Small circuit boards stand upright on the main board of a power supply and need both connection and support.
- Ten circuits for each piece; two pieces may stand end to end and must keep one even spacing.
- The upright board is 1.6 mm thick and 30 mm high. Its lower edge rests on the main board, and its near face is 2.3 mm from the centre of this part's row.
- The joint in the upright board is 4 mm above the main board's top.
- The main board is 1.6 mm thick.
- Both ends are soldered; nothing is unplugged in service.
- Signals, and supplies of a few amperes at most.
- Five in each unit, 200,000 a year.

A right-angle pin header does both jobs: its pins carry the circuits and, soldered at both ends, hold the board upright. At this quantity it is a standard bought strip.

I take one row of ten at 2.54 pitch. The strip is 25.4 long, exactly ten pitches, so two end to end continue the same spacing.

Each pin rises through the main board, turns at 4 mm and runs level through the upright board, with 0.8 beyond it for the solder. Below, it reaches 1.2 through the main board. The pins are 0.7 across, which fits 1.0 holes in both boards.

The plastic strip is 2.54 square in section and sits on the main board. Its side ends 1.0 short of the upright board's face, so the board can stand down flat, and the level part of the pins stays above the strip, open to inspection.

CAD program (CadQuery, mm):

```python
"""Header."""

import cadquery as cq

CARD_X = 44.1  # middle of the upright board; like HEADER_X, measured from the case's left wall
PCB = 1.6
PITCH = 2.54
HEADER_X, HEADER_PINS, HEADER_Z = 41, 10, 4
CARD_BACK = CARD_X + PCB / 2
HEADER_LEADS = [(0, i * PITCH, 0.7) for i in range(HEADER_PINS)]
LEAD_L = PCB + 1.2

d = HEADER_LEADS[0][2]

block = cq.Workplane("XY").box(PITCH, HEADER_PINS * PITCH, PITCH, centered=False).translate((-PITCH / 2, -PITCH / 2, 0))

leads = (
    cq.Workplane("XY", origin=(0, 0, -LEAD_L))
    .pushPoints([(x, y) for x, y, _ in HEADER_LEADS])
    .circle(d / 2)
    .extrude(LEAD_L + HEADER_Z + d / 2)
)

side_pins = (
    cq.Workplane("YZ")
    .pushPoints([(y, HEADER_Z) for _, y, _ in HEADER_LEADS])
    .circle(d / 2 - 0.02)
    .extrude(CARD_BACK - HEADER_X + 0.8)
)

header = block.union(leads).union(side_pins)

result = header
```
